This plate joins a flying vehicle's electronics column to four struts below it. The middle of its underside is zero. The struts have M4 threads on the diagonals at radii 78.5 and 87.5. Four column tubes stand on top with M5 threads at (±47, ±47). A speed controller hangs below on M3 screws at (±38, ±24). M4 screws hold a contactor at (-20, 24 ± 25), a fuse at (27, 25 ± 27), a plug socket at (27, -35 ± 21), and cable clips at (54, 34), (8, 54) and (15, 74). M3 screws hold a sensor's dampers at (-14 ± 20, -36 ± 20.5) and a fuse holder at (8.5, 20 ± 17). When a tether catches the vehicle, each tube pulls up with 250 N. Weight matters; one is needed a year.

Six millimetres of 6061 gives the small units enough thread to screw straight into the plate, with no nuts underneath where the controller hangs. It is one flat milling job: holes, threads, windows and outline, then faced off and painted.

The tubes stand at radius 66.5 and the first strut screw at 78.5, so a catch bends each corner with 250 × 12 mm = 3 N m. Across that screw hole about 14 mm of plate remains, which sees under 40 MPa.

The outline is a 124 mm square. Small round ears give the outer strut screws material at the corners, and a 12 mm wide tongue reaches out to the clip at y = 74. Six windows between the mounting holes save over 70 g. The controller's screws are countersunk on top, so they don't foul the units above.

The model, in FreeCAD:

```python
"""Base plate. Joins struts and rails; the speed controller hangs under it. Origin: the middle of its underside."""

import math
import FreeCAD as App
import Part
from FreeCAD import Vector

CORNERS = (45, 135, 225, 315)  # struts and rails
CLEAR = {2.5: 2.9, 3: 3.4, 4: 4.5, 5: 5.5, 6: 6.6}  # ISO 273 medium
SUNK_HEAD = {3: (6.72, 2), 4: (8.96, 2.5)}  # ISO 10642: head, key
STRUT_HEAD_RS = (78.5, 87.5)
RAIL_X = 47
PLATE_T, DECK_W, DECK_EAR, DECK_BLEND = 6, 124, 8, 8
DECK_WINDOWS = ((-14, -31, 28, 44), (-50, 0, 14, 56), (51, -8, 12, 40), (-15, 24, 32, 36), (24, 25, 16, 40), (24, -35, 16, 28))  # x, y, width, depth
ESC_SCREWS = (76, 48)
IMU_AT = (-14, -36)
IMU_SCREWS = (40, 41)
CONTACTOR_AT = (-20, 24)
CONTACTOR_SCREWS = 50
FUSE_AT = (27, 25)
FUSE_SCREWS = 54
ARMING_AT = (27, -35)
ARMING_SCREWS = 42
TAP_FUSES_AT = (8.5, 20)
TAP_FUSES_SCREWS = 34
CLIP_SCREW_X = 12
CLIP_ATS = ((54, 22, 90), (-4, 54, 0))  # x, y, bearing of the screw
POST_Y = 74
POST_EAR = 6


def sin(angle):
    return math.sin(math.radians(angle))


def cos(angle):
    return math.cos(math.radians(angle))


def spot(r, angle):
    """The point at radius r on a bearing."""
    return Vector(r * cos(angle), r * sin(angle), 0)


def grid(size, centre=(0, 0)):
    return [Vector(centre[0] + i * size[0] / 2, centre[1] + j * size[1] / 2, 0) for i in (-1, 1) for j in (-1, 1)]


def bore(places, d, depth):
    return [Part.makeCylinder(d / 2, depth, p - Vector(0, 0, depth)) for p in places]


def sunk(places, m, depth):
    """Holes for ISO 10642 screws."""
    r = SUNK_HEAD[m][0] / 2
    heads = [Part.makeCone(0, r, r, p - Vector(0, 0, r)) for p in places]
    return [hole.fuse(head) for hole, head in zip(bore(places, CLEAR[m], depth), heads)]


def ear_arcs(angle):
    """The ear on a corner with a blend on each side, as arcs through three points."""
    ear = spot(STRUT_HEAD_RS[1] - 2, 45)
    x = DECK_W / 2 + DECK_BLEND
    blend = Vector(x, ear.y - math.sqrt((DECK_EAR + DECK_BLEND) ** 2 - (x - ear.x) ** 2), 0)
    start = Vector(DECK_W / 2, blend.y, 0)
    join = blend + (ear - blend) * (DECK_BLEND / (DECK_EAR + DECK_BLEND))
    middle = blend + (start + join - blend * 2).normalize() * DECK_BLEND
    tip = ear + spot(DECK_EAR, 45)
    start_2, middle_2, join_2 = [Vector(p.y, p.x, 0) for p in (start, middle, join)]
    turn = App.Rotation(Vector(0, 0, 1), angle - 45)
    arcs = ((start, middle, join), (join, tip, join_2), (join_2, middle_2, start_2))
    return [[turn.multVec(p) for p in arc] for arc in arcs]


def post_arcs():
    """The ear for the post with a blend on each side, as arcs through three points."""
    x, y = POST_SPOT.x, DECK_W / 2 + DECK_BLEND
    right = Vector(x + POST_EAR + DECK_BLEND, y, 0)
    left = Vector(x - POST_EAR - DECK_BLEND, y, 0)
    return [
        [right + spot(DECK_BLEND, a) for a in (270, 225, 180)],
        [POST_SPOT + spot(POST_EAR, a) for a in (0, 90, 180)],
        [left + spot(DECK_BLEND, a) for a in (0, 315, 270)],
    ]


def window(x, y, w, d):
    box = Part.makeBox(w, d, PLATE_T, Vector(x - w / 2, y - d / 2, 0))
    upright = [e for e in box.Edges if e.BoundBox.ZLength > PLATE_T / 2]
    return box.makeFillet(DECK_BLEND / 2 + 1.5, upright)


STRUT_HEAD_SPOTS = [spot(r, a) for a in CORNERS for r in STRUT_HEAD_RS]
RAIL_SPOTS = grid((2 * RAIL_X, 2 * RAIL_X))
ESC_SPOTS = grid(ESC_SCREWS)
DAMPER_SPOTS = grid(IMU_SCREWS, IMU_AT)
UNIT_SPOTS = [Vector(x, y + s * pitch / 2, 0) for (x, y), pitch in ((CONTACTOR_AT, CONTACTOR_SCREWS), (FUSE_AT, FUSE_SCREWS), (ARMING_AT, ARMING_SCREWS)) for s in (-1, 1)]
CLIP_SPOTS = [Vector(x, y, 0) + spot(CLIP_SCREW_X, a) for x, y, a in CLIP_ATS]
POST_SPOT = Vector(FUSE_AT[0] - CLIP_SCREW_X, POST_Y, 0)
TAP_FUSES_SPOTS = [Vector(TAP_FUSES_AT[0], TAP_FUSES_AT[1] + s * TAP_FUSES_SCREWS / 2, 0) for s in (-1, 1)]

arcs = ear_arcs(CORNERS[0]) + post_arcs()
for a in CORNERS[1:]:
    arcs += ear_arcs(a)
edges = []
for arc, following in zip(arcs, arcs[1:] + arcs[:1]):
    edges.append(Part.Arc(*arc).toShape())
    if (following[0] - arc[2]).Length > 0.001:
        edges.append(Part.LineSegment(arc[2], following[0]).toShape())
plate = Part.Face(Part.Wire(edges)).extrude(Vector(0, 0, PLATE_T))
plate = plate.cut([window(*w) for w in DECK_WINDOWS])

top = Vector(0, 0, PLATE_T)
holes = bore([p + top for p in RAIL_SPOTS], CLEAR[5], PLATE_T)
holes += bore([p + top for p in STRUT_HEAD_SPOTS], CLEAR[4], PLATE_T)
holes += sunk([p + top for p in ESC_SPOTS], 3, PLATE_T)
holes += bore([p + top for p in (*UNIT_SPOTS, *CLIP_SPOTS, POST_SPOT)], 4, PLATE_T)  # tapped M4
holes += bore([p + top for p in DAMPER_SPOTS + TAP_FUSES_SPOTS], 3, PLATE_T)  # tapped M3

result = plate.cut(holes).removeSplitter()
Part.show(result)
```
